The last gear of a servo also carries the horn, at 2.45 N m stalled with 102 N sideways. Heights are from the servo's underside: a pinion of 11 teeth, module 0.4, 20 degrees and shift +0.55 drives it at 3.27:1 from 9.7 mm away, with teeth up to 23.75, above another wheel whose top is at 18.55 and a gear on its own axis that ends at 18.8, inside a room 15.8 mm across; a 6 x 13 x 3.5 mm bearing sits at 23.8 to 27.3 and must slip on over the horn's end. The horn takes an H25T spline, 25 teeth and 5.9 mm, standing 4 mm above the case at 29.6, with an M3 screw; from below, a 2.99 mm spindle ending at 26.0 must push in by hand and be turned without play, one way only, through its 1.2 mm slot, 1.6 deep and 0.2 off centre. Yearly need: 5,000.

Wheel and spline are one piece, so the output torque crosses no joint. The blank is metal injection moulded in 16MnCr5 and brings the spline with it; its 0.25 degrees of draft also seats the horn. The wheel is then turned and hobbed, and the part case-hardened and ground.

A ratio of 3.27 gives 36 teeth. The face is 4.6 mm wide, because at stall the flanks see about 2,000 MPa, close to the 2,200 I estimate for moulded steel.

The journal is 5.99 mm, so the bearing parts from it by hand, and a 7.4 mm collar stops 0.15 mm below the ring.

The 3 mm bore ends at 26.0 and rests on the spindle. A cross hole at 25.2, also 0.2 off centre, takes a 1.2 mm spring pin for the slot; the bearing's ring covers its ends. The M3 hole stops 1.25 mm above the bore.

CAD program (CadQuery, mm):

```python
"""Output gear. Spline and wheel in one piece, bored from below for the sensor spindle."""

from math import acos, cos, pi, radians, sin, tan
import cadquery as cq

LEAD_IN = 0.3


class Gear:
    def __init__(self, module, teeth, shift, tip_d, z0, z1):
        self.module = module
        self.teeth = teeth
        self.shift = shift
        self.tip_d = tip_d
        self.z0 = z0  # underside in the servo
        self.z1 = z1  # top in the servo

    @property
    def width(self):
        return round(self.z1 - self.z0, 3)


PRESSURE_ANGLE = 20
BACKLASH = 0.02
OUTPUT_WHEEL = Gear(0.4, 36, 0.28, 15.35, 18.9, 23.5)
PUSH = 0.01
END_PLAY = 0.15
SPLINE_TEETH, SPLINE_D, SPLINE_ROOT_D, SPLINE_LAND, SPLINE_Z = 25, 5.9, 5.25, 0.16, 33.65
SPLINE_END_D, SPLINE_CONE_H = 4.7, 0.8
SPLINE_FOOT_Z, SPLINE_DRAFT = 29.4, 0.25  # the teeth end just inside the boss; their draft of 0.02 a side also seats the horn
HORN_SCREW_D, HORN_TAP_D, HORN_MOUTH_D = 3, 2.5, 3.2
HORN_THREAD_L, HORN_DRILL_L = 5.5, 6.4
COLLAR_D = 7.4
SPINDLE_D = 3
SPINDLE_Z = (8.9, 26)
KEY_D = 1.2
KEY_Z = 25.2
KEY_OFFSET = 0.2


class Bearing:
    def __init__(self, bore, outside, width, inner_ring_d, outer_ring_d, ball_d, z0):
        self.bore = bore
        self.outside = outside
        self.width = width
        self.inner_ring_d = inner_ring_d
        self.outer_ring_d = outer_ring_d  # inside the outer ring
        self.ball_d = ball_d
        self.z0 = z0

    @property
    def z1(self):
        return self.z0 + self.width


UPPER_BEARING = Bearing(6, 13, 3.5, 8, 11.2, 2.4, 23.8)


def polar(r, angle):
    return r * cos(angle), r * sin(angle)


def teeth_outline(gear):
    """Involute spur teeth with fully rounded roots, the first on +X."""
    alpha = radians(PRESSURE_ANGLE)
    pitch_r = gear.module * gear.teeth / 2
    base_r, tip_r, root_r = pitch_r * cos(alpha), gear.tip_d / 2, pitch_r - gear.module * (1.25 - gear.shift)
    thickness = gear.module * (pi / 2 + 2 * gear.shift * tan(alpha)) - BACKLASH
    start_r = max(base_r, root_r + 0.35 * gear.module)

    def half_angle(r):
        roll = acos(min(base_r / r, 1))
        return thickness / (2 * pitch_r) + tan(alpha) - alpha - tan(roll) + roll

    radii = [start_r + (tip_r - start_r) * f for f in (0, 0.2, 0.55, 1)]
    pitch = 2 * pi / gear.teeth
    outline = cq.Workplane("XY", origin=(0, 0, gear.z0))
    for k in range(gear.teeth):
        middle = k * pitch
        rising = [polar(r, middle - half_angle(r)) for r in radii]
        falling = [polar(r, middle + half_angle(r)) for r in radii[::-1]]
        outline = (
            outline.spline(rising)
            .threePointArc(polar(tip_r, middle), falling[0])
            .spline(falling)
            .threePointArc(polar(root_r, middle + pitch / 2), polar(start_r, middle + pitch - half_angle(start_r)))
        )
    return outline.wire()


def turned(*points):
    """A profile of (radius, z) points, revolved about Z."""
    return cq.Workplane("XZ").polyline(points).close().revolve(360, (0, 0, 0), (0, 1, 0))


pitch, land = 2 * pi / SPLINE_TEETH, SPLINE_LAND / SPLINE_D
collar_top, journal = UPPER_BEARING.z0 - END_PLAY, (UPPER_BEARING.bore - PUSH) / 2

corners = ((SPLINE_D, -land), (SPLINE_D, land), (SPLINE_ROOT_D, pitch / 2 - land), (SPLINE_ROOT_D, pitch / 2 + land))
spline = (
    cq.Workplane("XY", origin=(0, 0, SPLINE_FOOT_Z))
    .polyline([polar(d / 2, k * pitch + a) for k in range(SPLINE_TEETH) for d, a in corners])
    .close()
    .extrude(SPLINE_Z - SPLINE_FOOT_Z, taper=SPLINE_DRAFT)
    .cut(turned((SPLINE_END_D / 2, SPLINE_Z), (SPLINE_D - SPLINE_END_D / 2, SPLINE_Z - 2 * SPLINE_CONE_H), (SPLINE_D, SPLINE_Z)))
)

# Wheel, collar and the bearing's seat, to which spline and taper lead the inner ring
wheel = teeth_outline(OUTPUT_WHEEL).extrude(OUTPUT_WHEEL.width)
collar = turned(
    (0, OUTPUT_WHEEL.z1),
    (COLLAR_D / 2 + LEAD_IN, OUTPUT_WHEEL.z1),
    (COLLAR_D / 2, collar_top),
    (journal, collar_top),
    (journal, UPPER_BEARING.z1),
    (SPLINE_D / 2, SPLINE_FOOT_Z),
    (0, SPLINE_FOOT_Z),
)

horn_bore = turned(
    (0, SPLINE_Z),
    (HORN_MOUTH_D / 2, SPLINE_Z),
    (HORN_SCREW_D / 2, SPLINE_Z - (HORN_MOUTH_D - HORN_SCREW_D) / 2),
    (HORN_SCREW_D / 2, SPLINE_Z - HORN_THREAD_L),
    (HORN_TAP_D / 2, SPLINE_Z - HORN_THREAD_L),
    (HORN_TAP_D / 2, SPLINE_Z - HORN_DRILL_L),
    (0, SPLINE_Z - HORN_DRILL_L),
)

# Bore that rests on the spindle's top, and the key pin's hole, square to a spline tooth
spindle_bore = turned(
    (0, OUTPUT_WHEEL.z0),
    (SPINDLE_D / 2 + LEAD_IN, OUTPUT_WHEEL.z0),
    (SPINDLE_D / 2, OUTPUT_WHEEL.z0 + LEAD_IN),
    (SPINDLE_D / 2, SPINDLE_Z[1]),
    (0, SPINDLE_Z[1]),
)
key_hole = cq.Workplane("XZ").moveTo(KEY_OFFSET, KEY_Z).circle(KEY_D / 2).extrude(COLLAR_D / 2, both=True)

result = spline.union(wheel).union(collar).cut(horn_bore).cut(spindle_bore).cut(key_hole)
```
